- Fixed housing of a robot joint reducer. Heights are from the arm's mounting face, z = 0.
- Robot casting: 284 mm bore, face at z = 80, sixteen M12 bolts on a 304 mm circle, two opposite 10 mm dowels midway between bolts.
- Motor bracket: flat face at z = 110, sealed by a 5.7 mm cord O-ring, JIS G270.
- Two ball bearings, 250 mm outside, rings 20 mm wide, with their backs at z = 47 and z = 89, facing each other.
- Between them, forty pins of 10 x 41.7 mm, free to spin, on a 229 mm circle.
- Shaft seal, 270 mm outside, from z = 7 to 23. The arm's rim, under 268 mm across, reaches up to z = 6.
- Loads: 15,680 Nm on the pins in an emergency stop, 7,050 Nm tilting.
- Our lathes swing 300 mm.
- 10,000 a year.

Pins and both bearings must share one axis, so one body holds them all. I choose ductile iron, sand cast: it expands much like the steel running inside. The flange is 325 mm across, beyond the lathe, so the case is milled round.

A ring of metal from z = 47 to 89 gives both bearings their shoulders. Its 229 mm bore runs through the pin centres, so each groove is half round, with at least 22 mm of iron behind it. The grooves are bored last, single point, and the seats are ground true to them. At the foot each groove opens to 10.4 mm over 4.5 mm, where the tool runs out.

The seats are 0.02 mm under the bearings for a light press. Below z = 42 the outside drops to 283.5 mm, so only the upper 38 mm has to fit the robot's bore. Two M12 jacking holes push the case out again.

The model, in CadQuery:

```python
"""Case."""

import math
import cadquery as cq

MID_Z = 68
BREAK = 0.3
EDGE = 0.5
LEAD_IN = 1
PRESS = 0.02  # interference of the bearing seats, on the diameter
FLANGE_D, FLANGE_TOP, FLANGE_T = 325, 110, 30
FLANGE_BOTTOM = FLANGE_TOP - FLANGE_T
PILOT_D, PILOT_END, SKIRT_D = 284, 42, 283.5
CASE_BOTTOM, SKIRT_LEAD_H, SKIRT_LEAD_W = 3, 7, 2.5
GROOVE_ID, GROOVE_OD, GROOVE_DEPTH = 265, 280, 4.3  # for an O-ring JIS B 2401 G270
BOLT_PCD, BOLTS, BOLT_HOLE_D = 304, 16, 13  # clearance for M12
SPARE_HOLE_ANGLE, CASE_DOWEL_ANGLE, JACK_ANGLE = 45, 90, 0  # a pair of each
MOUNT_DOWEL_D, JACK_THREAD = 10, 12
GREASE_ROOM_D = 264
MAIN_OD = 250
CASE_SEAT_D = MAIN_OD - PRESS
MAIN_OUTER_W = 20
PINS, PIN_PCD, PIN_GROOVE_D, PIN_RING_W = 40, 229, 10, 42
PIN_RELIEF_D, PIN_RELIEF_W = 10.4, 4.5  # the boring tool runs out into it at the foot of each groove
SHOULDER_LOW, SHOULDER_HIGH = MID_Z - PIN_RING_W / 2, MID_Z + PIN_RING_W / 2
GREASE_ROOM_TOP = SHOULDER_LOW - MAIN_OUTER_W - LEAD_IN
SEAL_OD = 270
SEAL_SEAT_Z = 23


def polar(radius, angle):
    return radius * math.cos(math.radians(angle)), radius * math.sin(math.radians(angle))


BOLT_HOLES_AT = [polar(BOLT_PCD / 2, 360 / BOLTS * (k + 0.5)) for k in range(BOLTS)]
SPARE_HOLES_AT, CASE_DOWELS_AT, JACKS_AT = (
    [polar(BOLT_PCD / 2, angle), polar(BOLT_PCD / 2, angle + 180)] for angle in (SPARE_HOLE_ANGLE, CASE_DOWEL_ANGLE, JACK_ANGLE))
PINS_AT = [polar(PIN_PCD / 2, 360 / PINS * k) for k in range(PINS)]


def section(points):
    """A half section of (radius, height) points, to revolve about z."""
    return cq.Workplane("XZ").polyline(points).close()


# The pin grooves are jig-bored after all other cutting, and both bearing seats are then ground true to them
flange, pilot, skirt, seat = FLANGE_D / 2, PILOT_D / 2, SKIRT_D / 2, CASE_SEAT_D / 2
ring, seal, room = PIN_PCD / 2, SEAL_OD / 2, GREASE_ROOM_D / 2
case = section([
    (seal + LEAD_IN, CASE_BOTTOM), (skirt - SKIRT_LEAD_W, CASE_BOTTOM), (skirt, CASE_BOTTOM + SKIRT_LEAD_H),
    (skirt, PILOT_END), (pilot, PILOT_END), (pilot, FLANGE_BOTTOM),
    (flange - LEAD_IN, FLANGE_BOTTOM), (flange, FLANGE_BOTTOM + LEAD_IN), (flange, FLANGE_TOP - LEAD_IN), (flange - LEAD_IN, FLANGE_TOP),
    (seat + EDGE, FLANGE_TOP), (seat, FLANGE_TOP - EDGE), (seat, SHOULDER_HIGH), (ring, SHOULDER_HIGH),
    (ring, SHOULDER_LOW), (seat, SHOULDER_LOW), (seat, GREASE_ROOM_TOP + LEAD_IN), (seat + LEAD_IN, GREASE_ROOM_TOP),
    (room, GREASE_ROOM_TOP), (room, SEAL_SEAT_Z), (seal, SEAL_SEAT_Z), (seal, CASE_BOTTOM + LEAD_IN),
]).revolve(360, (0, 0, 0), (0, 1, 0))

inner, outer, floor = GROOVE_ID / 2, GROOVE_OD / 2, FLANGE_TOP - GROOVE_DEPTH
case = case.cut(
    section([(inner - BREAK, FLANGE_TOP), (inner, FLANGE_TOP - BREAK), (inner, floor), (outer, floor),
             (outer, FLANGE_TOP - BREAK), (outer + BREAK, FLANGE_TOP)])
    .revolve(360, (0, 0, 0), (0, 1, 0)))

for d, width in ((PIN_GROOVE_D, PIN_RING_W), (PIN_RELIEF_D, PIN_RELIEF_W)):
    case = case.cut(
        cq.Workplane("XY").workplane(offset=SHOULDER_LOW).pushPoints(PINS_AT).circle(d / 2).extrude(width))

case = (
    case.copyWorkplane(cq.Workplane("XY", origin=(0, 0, FLANGE_TOP)))
    .pushPoints(BOLT_HOLES_AT + SPARE_HOLES_AT)
    .cskHole(BOLT_HOLE_D, BOLT_HOLE_D + 2 * BREAK, 90, FLANGE_T)
    .pushPoints(CASE_DOWELS_AT)
    .cskHole(MOUNT_DOWEL_D, MOUNT_DOWEL_D + 2 * BREAK, 90, FLANGE_T)
    .pushPoints(JACKS_AT)
    .cskHole(JACK_THREAD, JACK_THREAD + 2 * EDGE, 90, FLANGE_T)
)

result = case
```
